A toy's gearmotor is shut in by this housing half, which also encloses the motor. Sizes in mm, from the output shaft's axis (x rearward, z up) and outward from the joint plane.
- Output shaft: tapers from 5.8 to 5.5 and leaves the case; its gear ends at the joint plane, the next collar is 11.8 out.
- Two 1.5 steel pins, fixed in the other half, end 4.0 out. They lie 13.02 and 25.04 from the shaft on a line falling 8° rearward. Their gears end 0.1 and 2.9 short of the joint plane. All must enter blind as the case closes.
- Motor: axis 37.06 along that line; can 20.1 across, 15.1 over flats, ending 22.8 out. Beyond it stand a 9.9 boss and two tags, 7.4 behind the axis and 2.2 above and below it. It can give off 1.2 W when stalled.
- The other half has a 4.0 recess at x −11, z −12.2 and a slot, 4.0 wide and 4.5 long toward that recess, at x 35, z 8.4. Both are 1.1 deep, with 2.2 tapping screws reaching 6.5 past the joint.
- Below z −11 a pocket, open at the motor down to z −15, allows x −15.4 to 48.9 and 11.6 out. The case rests on ribs at z −16.5, and ribs above leave it up to z 12.7.
- Quantity: 50,000 a year.

Closing the case blind over two loose pin ends is the awkward moment, so this half locates nothing that the other already fixes. Its pin bores are up to 0.3 mm wide of the pins and start in 2.5 mm funnels. Bosses around them stop 0.2 mm from the gears and set their end play.

It is moulded in ABS with a 1.4 mm wall. The shaft runs in a boss 11.3 mm long, tapered with the shaft so that the core draws out.

A cup follows the motor's flattened section with 0.1 to 0.25 mm of room and closes 0.2 mm behind it. The cup's end has a hole for the motor's boss, a window for both tags, and an 8 by 2.2 mm vent for the stall heat.

Two posts carry 3.9 mm spigots that enter the other half and align the joint before the screws bite into 1.85 mm bores. A hollow 9 mm boss also stands on the outer face. It meets no other part and can be left off before the mould is cut.

The part in build123d (millimetres):

```python
"""Right gear case.

The origin is the output shaft's axis in the joint plane; z points outward, y up and x forward, against the brief's x.
Places among the constants are in the toy's frame: x rearward from the shaft, z up from 22 below it, y across the toy with the joint plane at -1.9.
"""

import math
from build123d import *

DRAFT = 1
RIB_DRAFT = 0.6
LEAD_IN = 0.4
AXIS_Z = 22
MODULE = 0.5
PINION_Z = 10
WHEEL_Z = 38
OUTPUT_Z = 42
MESH_PLAY = 0.02
TRAIN_SLOPE = -8
CLUSTER_L = 6.4
OUTPUT_T = 4
END_PLAY = 0.2
GEAR_A_Y = -11.2
GEAR_B_Y = -8.4
OUTPUT_Y = -5.9
AXLE_D, AXLE_L, AXLE_Y, AXLE_BOSS_D, SHAFT_D, SHAFT_BOSS_D = 1.5, 16, -13.9, 3.5, 5.6, 8.6
CASE_X, CASE_Z, CASE_WALL, CASE_SPLIT, CASE_Y = (-15.3, 48.8), (5.5, 34.6), 1.4, -1.9, {-1: -13.1, 1: 9.6}
CASE_CORNERS = (5, 8, 14, 9)
SCREWS = [(-11, 9.8), (35, 30.4)]
SPIGOT_D = 3.9
SPIGOT_L = 1
VENT_W, VENT_L = 2.2, 8
SOCKET_AT = (11, 20.5)
SOCKET_D = 9
SOCKET_Y = 17.8
MOTOR_D = 20.1
MOTOR_FLATS = 15.1
MOTOR_L = 25
MOTOR_Y = -4.1
MOTOR_TAIL = (9.9, 2.3)
TAG_X = 7.4
TAG_Z = 2.2
CUT, KEEP = Mode.SUBTRACT, Mode.INTERSECT


def polar(start, length, angle):
    return (start[0] + length * math.cos(math.radians(angle)), start[1] + length * math.sin(math.radians(angle)))


OUTPUT = (0, AXIS_Z)
GEAR_B = polar(OUTPUT, MODULE * (OUTPUT_Z + PINION_Z) / 2 + MESH_PLAY, TRAIN_SLOPE)
GEAR_A = polar(GEAR_B, MODULE * (WHEEL_Z + PINION_Z) / 2 + MESH_PLAY, TRAIN_SLOPE)
MOTOR = polar(GEAR_A, MODULE * (WHEEL_Z + PINION_Z) / 2 + MESH_PLAY, TRAIN_SLOPE)


def oblong(x0, x1, y0, y1, r=0):
    with BuildSketch() as s:
        with Locations(((x0 + x1) / 2, (y0 + y1) / 2)):
            RectangleRounded(abs(x1 - x0), abs(y1 - y0), r) if r else Rectangle(abs(x1 - x0), abs(y1 - y0))
    return s.sketch


def discs(d, *places):
    with BuildSketch() as s:
        with Locations(*(places or [(0, 0)])):
            Circle(d / 2)
    return s.sketch


def slot(length, width, at=(0, 0), angle=0):
    with BuildSketch() as s:
        with Locations(at):
            SlotOverall(length, width, rotation=angle)
    return s.sketch


def outline(points, radii=0):
    """A closed polygon; radii rounds all corners, or each by its own."""
    radii = radii if isinstance(radii, (list, tuple)) else [radii] * len(points)
    corners = list(zip(points, radii))
    if sum(a[0] * b[1] - b[0] * a[1] for a, b in zip(points, points[1:] + points[:1])) < 0:
        corners.reverse()
    with BuildSketch() as s:
        Polygon(*[p for p, r in corners], align=None)
        for p, r in corners:
            if r:
                fillet(s.vertices().sort_by_distance((*p, 0))[0], r)
    return s.sketch


def draw(sketch, z0, z1, draft=DRAFT, mode=Mode.ADD, on=Plane.XY):
    """Extrudes the sketch from z0 to z1, up or down; its sides lean in by the draft on the way."""
    with BuildPart(mode=Mode.PRIVATE) as feature:
        extrude(sketch, abs(z1 - z0), dir=(0, 0, 1), taper=draft)
        if z1 < z0:
            mirror(about=Plane.XY, mode=Mode.REPLACE)
    add(feature.part.moved(Location(on) * Pos(0, 0, z0)), mode=mode)


def peg(sketch, z0, z1, lead=0.35):
    """A parallel peg whose end has a lead-in."""
    neck = z1 - math.copysign(lead, z1 - z0)
    draw(sketch, z0, neck, 0)
    draw(sketch, neck, z1, 40)


def can(grow=0, at=(0, 0)):
    """The section of a size 130 motor."""
    with BuildSketch() as s:
        with Locations(at):
            Circle(MOTOR_D / 2 + grow)
            Rectangle(2 * MOTOR_D, MOTOR_FLATS + 2 * grow, mode=KEEP)
    return s.sketch


def case_frame(side):
    """Each half is built up from the split, outward; this turns the body's x and z into its own x and y."""
    return lambda point: (-side * point[0], point[1] - AXIS_Z)


def case_depth(side, y):
    return side * (y - CASE_SPLIT)


def case_form(side, inset):
    own = case_frame(side)
    (x0, x1), (z0, z1) = CASE_X, CASE_Z
    corners = [(x0 + inset, z0 + inset), (x1 - inset, z0 + inset), (x1 - inset, z1 - inset), (x0 + inset, z1 - inset)]
    with BuildPart() as p:
        draw(outline([own(c) for c in corners], [r - inset for r in CASE_CORNERS]), 0, case_depth(side, CASE_Y[side]) - inset)
        if side > 0:
            start = case_depth(side, CASE_Y[side]) - 2
            draw(can(CASE_WALL + 0.25 - inset, own(MOTOR)), start, case_depth(side, MOTOR_Y + MOTOR_L + END_PLAY) + CASE_WALL - inset, RIB_DRAFT)
    return p.part


own, depth = case_frame(1), lambda y: case_depth(1, y)
outer = depth(CASE_Y[1])
floor, screws, cup = outer - CASE_WALL, [own(c) for c in SCREWS], depth(MOTOR_Y + MOTOR_L)
with BuildPart() as p:
    add(case_form(1, 0))
    add(case_form(1, CASE_WALL), mode=CUT)
    draw(discs(SOCKET_D, own(SOCKET_AT)), outer, depth(SOCKET_Y))
    draw(discs(SOCKET_D - 2.8, own(SOCKET_AT)), depth(SOCKET_Y), outer, mode=CUT)
    draw(discs(SHAFT_BOSS_D + 0.3), floor, depth(OUTPUT_Y + OUTPUT_T + END_PLAY), RIB_DRAFT)
    draw(discs(SHAFT_D + 0.4), 0, outer, RIB_DRAFT, CUT)
    for centre, y in ((GEAR_A, GEAR_A_Y), (GEAR_B, GEAR_B_Y)):
        draw(discs(AXLE_BOSS_D + 0.2, own(centre)), floor, depth(y + CLUSTER_L + END_PLAY), RIB_DRAFT)
        draw(discs(AXLE_D + 0.32, own(centre)), -3, depth(AXLE_Y + AXLE_L + 0.5), RIB_DRAFT, CUT)
        draw(discs(AXLE_D + 0.2 + 2 * LEAD_IN, own(centre)), depth(y + CLUSTER_L + END_PLAY), depth(y + CLUSTER_L + END_PLAY) + 0.8, 30, CUT)
    draw(discs(MOTOR_TAIL[0] + 0.3, own(MOTOR)), cup, cup + 2, 0, CUT)
    x, y = own((MOTOR[0] + TAG_X, MOTOR[1]))
    draw(oblong(x - 0.9, x + 0.9, y - TAG_Z - 1.3, y + TAG_Z + 1.3, 0.6), cup, cup + 2, 0, CUT)  # window for the motor's tags
    draw(slot(VENT_L, VENT_W, own((MOTOR[0] - TAG_X - 0.2, MOTOR[1])), 90), cup, cup + 2, 0, CUT)
    draw(discs(6.6, *screws), floor, 0, RIB_DRAFT)
    peg(discs(SPIGOT_D, *screws), 0, -SPIGOT_L, 0.2)
    draw(discs(1.85, *screws), -SPIGOT_L, floor - 1, RIB_DRAFT, CUT)

result = p.part
```
